One cover closes the electronics of a vacuum robot, holds its dust bin down and guides the lid's latch. Datum: the bin's rim plane (z = 0), x right and y forward from the robot's centre.

- Bin: x = ±100, y = -80 to 25, rim 9.5 mm wider all round, foam seal on its inner 5.6 mm. Screw ears at (±62, 39).
- Chassis posts, top at z = 0: (±125, 100), (±125, -135).
- Shell screw: (0, 163), seat at z = 14.5.
- Latch: 42 mm wide, with a push bar 122 mm wide above it in an open well of the lid, rails 3.6 mm high from y = 43 to 145, slides 4.5 mm forward against a spring seated at y = 140. An M3 screw through the cover at (0, 40.25) stops it on its way back. Lifting the robot by its lid pulls it up with 36 N.
- Rocker switch, 19 x 12.7 mm body: (42, 140.5), panel at z = 13.5.
- Lid switch, a reed switch of 14 x 23 mm glued on the cover: (122, 60), worked by a magnet in the lid at (122, 52). Its cable goes down at (122, 31).
- Fuses to reach: 28 x 64 mm at (127, -18), closed by a rubber blanking grommet. Cables rise at (±47, -143).

Body walls at x = ±153. 2,000 a year.

Most of this is a flat cover, so a 2.5 mm ABS plate moulded in a two-plate tool does it. Its central window is 6.2 mm larger all round than the bin's outline. The plate therefore clears the foam and still presses on the outer 3.3 mm of the rim, with four screws into the chassis and two into the bin.

The latch runs between two ribs 10 mm high. A cross wall at y = 149.5 stops it after its 4.5 mm. Six hooks hold the rails down. The 36 N pull acts near the middle pair, so each of those may take 18 N, and the ribs carry it on to the shell's screw boss. The mould's core reaches up through windows under the hooks, which saves slides.

The switch stands on a hollow pedestal, cored from below, that brings it up to its panel height. A 28 x 64 mm opening gives access to the fuses without lifting the tray, and slots let the cables through.

The part in build123d (millimetres):

```python
"""Tray. Here z = 0 is the floor; the brief's datum, the bin's rim plane, is RIM_Z = 107.5."""

import math
from build123d import *

WALL = 2.5
BOSS_D, PILOT_D, CLEAR_D = 6.0, 2.4, 3.4  # for 2.9 thread-forming screws
ROOT_R = 0.6
SHUT_OFF = 3.5  # the lean of edges at which the halves of a mould shut on each other
CROWN_SCREW = (0, 163, 122)
LATCH_Y = 119
LATCH_STEM = 15
LATCH_WING = 6
LATCH_TRAVEL = 4.5
LATCH_SEAT_Y = 140
LATCH_RAIL_Y, LATCH_RAIL_T, TRAY_RIB_Z = (43, 145), 3.6, 120  # guides 102 long, so that a push at the end of the bar can't jam it
LATCH_STOP_Y = LATCH_RAIL_Y[0] - 2.75
KEEPER = (0, LATCH_SEAT_Y + 3.2, 122)
MAGNET_AT = (122, 52, 119)
REED = (14, 23, 6)
REED_AT = (MAGNET_AT[0], MAGNET_AT[1] + 8)  # the magnet's pole stands over one blade, so that its flux runs through the contact
BIN_HALF, BIN_Y, TRAY_Z = 100, (-80, 25), 110
TRAY_HALF, TRAY_Y = 149, (-150, 157)
TRAY_SCREWS = [(125, 100), (125, -135)]
BIN_SCREW = (62, 39)
RIM_Z = TRAY_Z - WALL
SWITCH_AT, TRAY_CABLE = (42, 140.5, 121), (47, -143)  # the switch stands in the open latch well, where a finger reaches it on the running robot
HATCH, HATCH_AT = (28, 64), (127, -18)  # over the fuses
SEAL_W = 8


def tan(degrees):
    return math.tan(math.radians(degrees))


def outline(corners, z=0.0, grow=0.0):
    """A closed wire at height z through corners (x, y) or (x, y, radius), moved outward by grow."""
    if sum(a[0] * b[1] - b[0] * a[1] for a, b in zip(corners, corners[1:] + corners[:1])) < 0:
        corners = corners[::-1]
    spots, turns = [Vector(c[0], c[1], z) for c in corners], []
    for k, spot in enumerate(spots):
        come, go = (spot - spots[k - 1]).normalized(), (spots[(k + 1) % len(spots)] - spot).normalized()
        left = math.copysign(1, come.cross(go).Z)
        half = math.acos(max(-1, min(1, come.dot(go)))) / 2
        out = Vector(come.Y + go.Y, -come.X - go.X, 0).normalized()
        tip = spot + out * (grow / math.cos(half))
        r = max(corners[k][2] + left * grow, 0.2) if len(corners[k]) > 2 and corners[k][2] else 0
        turns.append((tip - come * r * math.tan(half), tip - out * left * r * (1 / math.cos(half) - 1), tip + go * r * math.tan(half), r))
    edges = []
    for (start, middle, end, r), following in zip(turns, turns[1:] + turns[:1]):
        edges += [Edge.make_three_point_arc(start, middle, end)] if r else []
        edges += [Edge.make_line(end, following[0])] if (following[0] - end).length > 1e-4 else []
    return Wire(edges)


def rect(x0, x1, y0, y1, r=0):
    return [(x0, y0, r), (x1, y0, r), (x1, y1, r), (x0, y1, r)]


def centred(w, h, r=0, x=0, y=0):
    return rect(x - w / 2, x + w / 2, y - h / 2, y + h / 2, r)


def both(half):
    """The whole of a symmetric outline from its right half."""
    return half + [(-c[0], *c[1:]) for c in half[::-1] if c[0]]


def pairs(spots):
    """Each spot and its mirror image on the left."""
    return [(side * s[0], *s[1:]) for s in spots for side in (1, -1)]


def taper(corners, root, tip, draft=0.7, grow=0.0):
    """The outline drawn from height root to tip, narrowing by draft."""
    if not draft:
        return Solid.extrude(Face(outline(corners, root, grow)), (0, 0, tip - root))
    return Solid.make_loft([outline(corners, root, grow), outline(corners, tip, grow - abs(tip - root) * tan(draft))], True)


def prism(corners, z0, z1, grow=0.0):
    return taper(corners, z0, z1, 0, grow)


def peg(root, tip, d, draft=0.7):
    """A round boss or core pin from root to tip, d across at its tip."""
    way = Vector(tip) - Vector(root)
    plane = Plane(root, z_dir=way)
    return Solid.make_cone(d / 2 + way.length * tan(draft), d / 2, way.length, plane) if draft else Solid.make_cylinder(d / 2, way.length, plane)


def boss(x, y, root, tip, d=BOSS_D, draft=0.7):
    return peg((x, y, root), (x, y, tip), d, draft)


def bore(x, y, z0, z1, d):
    return boss(x, y, z0, z1, d, 0)


def pilot(mouth, end, d=PILOT_D):
    """A cored hole for a thread-forming screw, d across at half its depth."""
    return peg(mouth, end, d - (Vector(end) - Vector(mouth)).length * tan(0.6), 0.6)


def mirrored(shapes):
    """The shapes and their mirror images on the left."""
    return [s for shape in shapes for s in (shape, shape.mirror(Plane.YZ))]


def inside_corners(part):
    """The edges at which two faces of the part meet in a sharp inside corner."""
    first, corners = {}, ShapeList()
    for face in part.faces():
        for edge in face.edges():
            if edge not in first:
                first[edge] = face
            elif edge.length > 1e-3 and face.normal_at(edge @ 0.5).cross(first[edge].normal_at(edge @ 0.5)).dot(edge % 0.5) < -0.3:
                corners.append(edge)
    return corners


def seal_outline():
    return rect(-BIN_HALF, BIN_HALF, *BIN_Y, 10)


def tray_outline():
    return both([(TRAY_HALF, TRAY_Y[0], 20), (TRAY_HALF, TRAY_Y[1] - 4, 25), (9, TRAY_Y[1]), (7, CROWN_SCREW[1] + 5, 3)])


def latch_hooks():
    """The right three of the hooks that keep the latch's rails down: x0, x1, y0, y1, and the height of their undersides."""
    spans = ((LATCH_RAIL_Y[0] + 1, LATCH_RAIL_Y[0] + 15), (LATCH_Y - 12, LATCH_Y + 5), (LATCH_RAIL_Y[1] - 11, LATCH_RAIL_Y[1] - 3))
    return [(LATCH_STEM + 2, LATCH_STEM + LATCH_WING + 0.3, *span, TRAY_Z + LATCH_RAIL_T + 0.4) for span in spans]


def hook_windows():
    return mirrored([taper(rect(x0, x1 + 0.1, y0, y1), z, RIM_Z, -SHUT_OFF) for x0, x1, y0, y1, z in latch_hooks()])


def switch_stand(inset):
    return taper(centred(25, 19.5, 3, *SWITCH_AT[:2]), RIM_Z - inset, SWITCH_AT[2] - inset, 0.7, -inset)


side, stop, start = LATCH_STEM + LATCH_WING + 0.3, LATCH_RAIL_Y[1] + LATCH_TRAVEL, BIN_Y[1] + SEAL_W
with BuildPart() as tray:
    add(prism(tray_outline(), RIM_Z, TRAY_Z))
    add(prism(seal_outline(), RIM_Z, TRAY_Z, SEAL_W - 1.8), mode=Mode.SUBTRACT)
    # Ribs from the bin to the crown screw carry the latch's pull, guide it and stop it; then its spring's seat and its hooks
    add(taper(both([(side, stop), (side, start + 4), (side + 0.8, start), (side + 2.2, start), (side + 2.2, stop + 2), (1, stop + 2), (1, CROWN_SCREW[1] - 2)]), TRAY_Z, TRAY_RIB_Z, 0.55))
    add(taper(both([(6, LATCH_SEAT_Y + 2.2), (6, LATCH_SEAT_Y - 3.5), (3.8, LATCH_SEAT_Y - 3.5), (3.8, LATCH_SEAT_Y)]), TRAY_Z - 1, KEEPER[2]))
    add([*[boss(x, y, TRAY_Z - 1, z) for x, y, z in (CROWN_SCREW, KEEPER)], switch_stand(0)])
    fillet(inside_corners(tray.part), ROOT_R)
    add(mirrored([taper(rect(x0 + 0.4, x1 + 1, y0 + 0.4, y1 - 0.4), z, z + 3, 1) for x0, x1, y0, y1, z in latch_hooks()]))
    add([*hook_windows(), switch_stand(WALL), prism(centred(19.1, 12.8, 0, *SWITCH_AT[:2]), SWITCH_AT[2] - WALL, SWITCH_AT[2])], mode=Mode.SUBTRACT)
    add([pilot(spot, (0, spot[1], TRAY_Z)) for spot in (CROWN_SCREW, KEEPER)], mode=Mode.SUBTRACT)
    add([bore(0, LATCH_STOP_Y, RIM_Z, TRAY_Z, 3.2), *[bore(x, y, RIM_Z, TRAY_Z, CLEAR_D) for x, y in pairs([*TRAY_SCREWS, BIN_SCREW])]], mode=Mode.SUBTRACT)
    ways = [centred(*HATCH, 8, *HATCH_AT), centred(12, 16, 4, REED_AT[0], REED_AT[1] - REED[1] / 2 - 17), *[centred(12, 30, 4, x, y - 1) for x, y in pairs([TRAY_CABLE])]]
    add([prism(corners, RIM_Z, TRAY_Z) for corners in ways], mode=Mode.SUBTRACT)

result = tray.part
```
